Needed at 40,000 a year: the lowest tie between the front and rear legs of an indoor step stool's side frame, which rests on the floor along with the legs and resists a spreading pull of about 255 N. With the datum at floor level in the middle of the frame, the legs' inner edges are 298 mm apart at the floor and close upward by 12° each, and each 20 mm thick leg has a round-ended mortise, 28 x 8 mm and 25 mm deep, square to its edge and centred 22 mm up the slope. The frame leans 4.5° inward, and the next rail begins 103 mm up.

Resting on the floor in a leaning frame decides the section: the lower edge is bevelled by 4.5° so that it lies flat. Laminated bamboo strip can be bought or moulded with that bevel, then sawn to length with shoulders slanted 12°.

The rail is 20 mm thick, flush with the legs, and 43 mm high, well below the next rail. Its tenons are 27.8 x 7.8 mm and 24 mm long, square to the shoulders. Their lower edges are about 8 mm above the floor. Two flat cheeks of 20 x 24 mm hold the 255 N at 0.27 MPa, so the joint has plenty in hand.

The upper edges have a 6 mm radius, since shoes will knock them. The lower edges are left unrounded.

The model, in FreeCAD:

```python
"""Bottom rail."""

import FreeCAD as App
import Part
from FreeCAD import Vector
from math import cos, radians, tan

WIDTH, DEPTH = 455, 390
STOCK_T = 20  # thickness of legs and rails
LEG_W = 45
LEAN, SPLAY = 12, 4.5  # the legs lean toward each other, the side frames inward
BOTTOM_H = 43
RAIL_TOP_R = 6  # upper edges of the middle and bottom rails
TENON_T, GLUE_GAP = 8, 0.2
LONG_TENON = 24
RAIL_TENON_W = 28
BOTTOM_TENON_AT = 22


def shoulder_x(height):
    """Distance from the middle of the frame to the inner edge of a leg, at a height above its foot."""
    return DEPTH / 2 - LEG_W / cos(radians(LEAN)) - height * tan(radians(LEAN))


def tenon(side):
    """A tenon that stands on the shoulder plane, its width along the leg."""
    r = (TENON_T - GLUE_GAP) / 2
    end = (RAIL_TENON_W - GLUE_GAP) / 2
    flat = end - r
    outline = Part.Wire([
        Part.LineSegment(Vector(0, -flat, -r), Vector(0, flat, -r)).toShape(),
        Part.Arc(Vector(0, flat, -r), Vector(0, end, 0), Vector(0, flat, r)).toShape(),
        Part.LineSegment(Vector(0, flat, r), Vector(0, -flat, r)).toShape(),
        Part.Arc(Vector(0, -flat, r), Vector(0, -end, 0), Vector(0, -flat, -r)).toShape(),
    ])
    solid = Part.Face(outline).extrude(Vector(side * LONG_TENON, 0, 0))
    solid.Placement = App.Placement(
        Vector(side * shoulder_x(BOTTOM_TENON_AT), BOTTOM_TENON_AT, 0),
        App.Rotation(Vector(0, 0, 1), side * LEAN),
    )
    return solid


# The lower edge of the section lies level in the leaning frame
half = STOCK_T / 2
rise = half * tan(radians(SPLAY))
section = Part.makePolygon([
    Vector(-WIDTH / 2, rise, -half),
    Vector(-WIDTH / 2, BOTTOM_H, -half),
    Vector(-WIDTH / 2, BOTTOM_H, half),
    Vector(-WIDTH / 2, -rise, half),
    Vector(-WIDTH / 2, rise, -half),
])
bar = Part.Face(section).extrude(Vector(WIDTH, 0, 0))
upper_edges = [
    e for e in bar.Edges
    if e.BoundBox.YMin > BOTTOM_H - 0.01 and e.BoundBox.XLength > WIDTH / 2
]
bar = bar.makeFillet(RAIL_TOP_R, upper_edges)

# Ends cut to the lean of the legs
low, high = -STOCK_T, BOTTOM_H + STOCK_T
outline = Part.makePolygon([
    Vector(-shoulder_x(low), low, -STOCK_T),
    Vector(shoulder_x(low), low, -STOCK_T),
    Vector(shoulder_x(high), high, -STOCK_T),
    Vector(-shoulder_x(high), high, -STOCK_T),
    Vector(-shoulder_x(low), low, -STOCK_T),
])
between_legs = Part.Face(outline).extrude(Vector(0, 0, 2 * STOCK_T))

result = bar.common(between_legs).fuse([tenon(-1), tenon(1)]).removeSplitter()
Part.show(result)
```
